- Holds a hydraulic barrel to the side of a steel housing.
- Datum: the barrel's axis, square to the housing's side.
- The barrel is 60 mm outside. Its own pilot centres it in the housing.
- Four M10 threads in the housing, on a 60 mm square round the axis; screw heads 16 mm across.
- Oil pushes the barrel away with up to 39 kN.
- A plate runs alongside, 43 mm from the axis, and the next barrel is 120 mm away.
- Outdoors; 240 a year.

The plate 43 mm from the axis sets the outline: 84 mm square, which leaves 1 mm beside it. Corners are rounded to 12 mm.

The flange is laser-cut S355 with a 60.3 mm hole, slipped over the barrel and welded. Between a screw head and the barrel there are 4.4 mm, which limits the fillet weld on that face.

Welding pulls a plate out of square, so it is cut with stock, then faced square to the barrel's bore and drilled 11 mm for the screws. It finishes 11 mm thick. The 39 kN acts 12.4 mm outside the weld. Spread over the barrel's circumference, that bends the plate to about 130 MPa, well under the 355 MPa yield.

The part in CadQuery (millimetres):

```python
"""Swivel flange."""

import cadquery as cq

CLEAR = {3: 3.4, 4: 4.5, 5: 5.5, 6: 6.6, 8: 9, 10: 11, 12: 13.5}
WELD_GAP = 0.3  # the barrel in its cut hole
SWIVEL_BARREL_D = 60
SWIVEL_FLANGE_W, SWIVEL_FLANGE_T, SWIVEL_FLANGE_BOLTS = 80, 11, 60

result = (
    cq.Workplane("XY")
    .rect(SWIVEL_FLANGE_W + 4, SWIVEL_FLANGE_W + 4)
    .extrude(SWIVEL_FLANGE_T)
    .edges("|Z")
    .fillet(12)
    .faces(">Z")
    .workplane(origin=(0, 0, SWIVEL_FLANGE_T))
    .hole(SWIVEL_BARREL_D + WELD_GAP)
    .rarray(SWIVEL_FLANGE_BOLTS, SWIVEL_FLANGE_BOLTS, 2, 2)
    .hole(CLEAR[10])
)
```
